An instrument lid turns on two pins, one at each end of a fixed aluminium hinge block, and friction at these pins holds it open at any angle. We need 3,000 pins a year.

Measure from the block's end face. Inward there is a bore 6 mm across and 6 mm deep, then an M4 thread to 16 mm depth. Outward comes this stack: nylon washer 1.6 mm, the lid's steel cheek 2.5 mm with a 6.1 mm hole, nylon washer 1.6 mm, steel washer 2 mm, keyed to the block so that the turning lid can't unscrew the pin, and six disc springs, 12.5 mm outside and 6.2 mm inside. Each spring must sit at 0.83 mm high, where the set presses with 510 N. The cover leaves 17 mm outward.

Each pin also carries 60 N across its axis when the lid is clamped. The friction must not depend on how hard the assembler tightens the pin.

To make the friction independent of tightening, the pin has a shoulder that bottoms in the bore. The shoulder length then sets the springs: 6 + 7.7 + 6 x 0.83 = 18.68 mm.

I turn it from 303 stainless bar. The shoulder is 5.96 mm across, a close running fit in the 6 mm bore, with 0.14 mm of play in the cheek's hole. The 60 N acts 2.85 mm outside the block and bends it to only about 8 MPa.

The M4 end is 8 mm long and fixed with thread locker. A relief 2.9 mm across and 1.3 mm long lets the shoulder seat fully. It is the weakest section, and 510 N gives 77 MPa there. The pin must be tightened beyond that, or the springs lift the shoulder off its seat. At 0.8 N m and a friction of 0.15 the relief carries about 930 N, which is 141 MPa, or about 200 MPa with the twist. So the torque is set at 0.8 N m, and the bar must be cold drawn, with a yield of at least 350 MPa; soft bar could stretch.

The head is 12 mm across, almost as wide as the disc springs, and 3 mm high, so it ends 15.7 mm out. It has a 3 mm hexagon socket, drilled deeper than the flats to give the broach's chips room.

The model, in build123d:

```python
"""Hinge pin."""

from build123d import *

SHEET = 2
LID_SHEET = 2.5
HINGE_SEAT, FRICTION_T, DISCS, DISC_H = 6, 1.6, 6, 0.83
HINGE_PACK = LID_SHEET + 2 * FRICTION_T + SHEET  # nylon washer, cheek, nylon washer, keyed steel washer
STANDING = (Align.CENTER, Align.CENTER, Align.MIN)


def outline(points, radii=()):
    """A polygon with the corners (index, radius) rounded."""
    with BuildSketch() as s:
        with BuildLine():
            Polyline(*points, close=True)
        make_face()
        for i, r in radii:
            fillet(s.vertices().sort_by_distance(points[i])[0], r)
    return s.sketch


def turned(points, radii=()):
    """A half section (r, z), revolved."""
    with BuildPart() as p:
        with BuildSketch(Plane.XZ):
            add(outline(points, radii))
        revolve(axis=Axis.Z)
    return p.part


HINGE_PIN = dict(thread=4, pitch=0.7, thread_l=8, d=5.96, shoulder=HINGE_SEAT + HINGE_PACK + DISCS * DISC_H, head=12, head_h=3, key=3)
SOCKET_DEPTH, RELIEF, RELIEF_D = 2, 1.3, 2.9


def shoulder_screw(thread, pitch, thread_l, d, shoulder, head, head_h, key):
    """The shoulder's seat lies at z = 0."""
    with BuildPart() as p:
        add(turned([(0, -thread_l), (thread / 2 - pitch * 0.7, -thread_l), (thread / 2, pitch * 0.7 - thread_l), (thread / 2, 0), (d / 2, 0), (d / 2, shoulder),
                    (head / 2, shoulder), (head / 2, shoulder + head_h), (0, shoulder + head_h)]))
        with BuildSketch(Plane.XY.offset(shoulder + head_h)):
            RegularPolygon(key / 2, 6, major_radius=False)
        extrude(amount=-SOCKET_DEPTH, mode=Mode.SUBTRACT)
    return p.part


def ring(d, inner, h):
    with BuildPart() as p:
        Cylinder(d / 2, h, align=STANDING)
        Cylinder(inner / 2, h, align=STANDING, mode=Mode.SUBTRACT)
    return p.part


top = HINGE_PIN["shoulder"] + HINGE_PIN["head_h"]
with BuildPart() as p:
    add(shoulder_screw(**HINGE_PIN))
    add(Pos(0, 0, -RELIEF) * ring(5, RELIEF_D, RELIEF), mode=Mode.SUBTRACT)
    add(turned([(0, top), (1.5, top), (1.5, top - SOCKET_DEPTH - 0.5), (0, top - SOCKET_DEPTH - 1.05)]), mode=Mode.SUBTRACT)

result = p.part
```
